This is the housing of a plug-in drone battery, 200 a year. Two lie side by side in a well and are drawn out by hand, often with gloves and in rain.

Datum: centre of the plug-end face, z toward the tail.
- Well: 54.9 wide, 67 high. The pack's tail end comes at z 219.7.
- End cap, bonded on: 54 x 66.4, 2 thick, with a lip 51.2 x 63.6 reaching 5 further in.
- Cells: a stack 50 wide, 56.4 high, 187 long, from z 30, put in from the plug end. It swells upward by up to 7 mm with age, and a failing cell must be able to vent.
- Latch: bears on the tail end's lower inner corner, over about 8 x 13 mm.

The pack weighs 1.23 kg and takes up to 20 N to pull out with two fingers.

A deep, thin box with a handle on its closed end would need a long-cored mould. At 200 a year I sinter it in PA12 instead, and the handle costs nothing extra.

Outside it matches the cap, 54 x 66.4 mm, which leaves about 0.5 mm a side in the well and 0.6 mm above. Walls of 1.2 mm give 64 mm of height inside: 56.4 for the cells and 7.6 for swelling. The tail wall is 1.6 mm, since latch and handle act on it. The cap's lip has 0.2 mm a side for glue.

The handle is a loop with 44 x 25 mm of room, for two gloved fingers. Each is about 20 mm thick, so a room of 40 x 15 mm would be 5 mm too shallow behind the bar, and side by side they would fill its whole width. The loop takes up the case's full width of 54 mm and stands 30 mm out from the tail end. Its bar is 5 mm thick and 10 mm high. Taken as simply supported, 20 N gives 220 N mm over 42 mm³, about 5.3 MPa, so hard tugs are safe too. It sits 11 mm above the middle, clear of the latch's corner. Above it a 6 mm hole takes a vent membrane.

The part in FreeCAD (millimetres):

```python
"""Battery case. Along z from the plug's end; -y is up."""

import FreeCAD as App
import Part
from FreeCAD import Vector

BREATHER_HOLE = 6
PACK_W = 54
PACK_H = 66.4
PACK_WALL = 1.2
PACK_FRONT, PACK_REAR, PACK_CAP_T = -101, 118.7, 2
PACK_VENT_Y = -25.5
HANDLE, HANDLE_BAR, HANDLE_Y = (44, 25), (5, 10), -11  # the room for two gloved fingers, and the bar round it


def rounded_box(width, height, radius, bottom, top):
    """A box centred on the z axis, its upright edges rounded."""
    box = Part.makeBox(width, height, top - bottom, Vector(-width / 2, -height / 2, bottom))
    upright = [e for e in box.Edges if abs(e.Vertexes[0].Z - e.Vertexes[1].Z) > 1e-3]
    return box.makeFillet(radius, upright)


def arch(x, depth, bottom, top, radius):
    """A block from -x to x, centred on HANDLE_Y, its two upper corners rounded."""
    block = Part.makeBox(2 * x, depth, top - bottom, Vector(-x, HANDLE_Y - depth / 2, bottom))
    upper = [e for e in block.Edges
             if abs(e.CenterOfMass.z - top) < 1e-3 and abs(abs(e.CenterOfMass.x) - x) < 1e-3]
    return block.makeFillet(radius, upper)


PACK_L = PACK_REAR - PACK_FRONT

x, z, (bar, height) = HANDLE[0] / 2, PACK_L + HANDLE[1], HANDLE_BAR

case = rounded_box(PACK_W, PACK_H, 2.5, PACK_CAP_T, PACK_L)
case = case.makeFillet(1.5, [e for e in case.Edges if abs(e.CenterOfMass.z - PACK_L) < 1e-3])
case = case.cut(rounded_box(PACK_W - 2 * PACK_WALL, PACK_H - 2 * PACK_WALL, 1.3, 0, PACK_L - 1.6))

loop = arch(x + bar, height, PACK_L - 1, z + bar, 3 + bar).cut(arch(x, height, PACK_L - 1, z, 3))
case = case.fuse(loop).removeSplitter()

# its membrane lets go if a cell vents
case = case.cut(Part.makeCylinder(BREATHER_HOLE / 2, 2, Vector(0, PACK_VENT_Y, PACK_L - 2)))

result = case
Part.show(result)
```
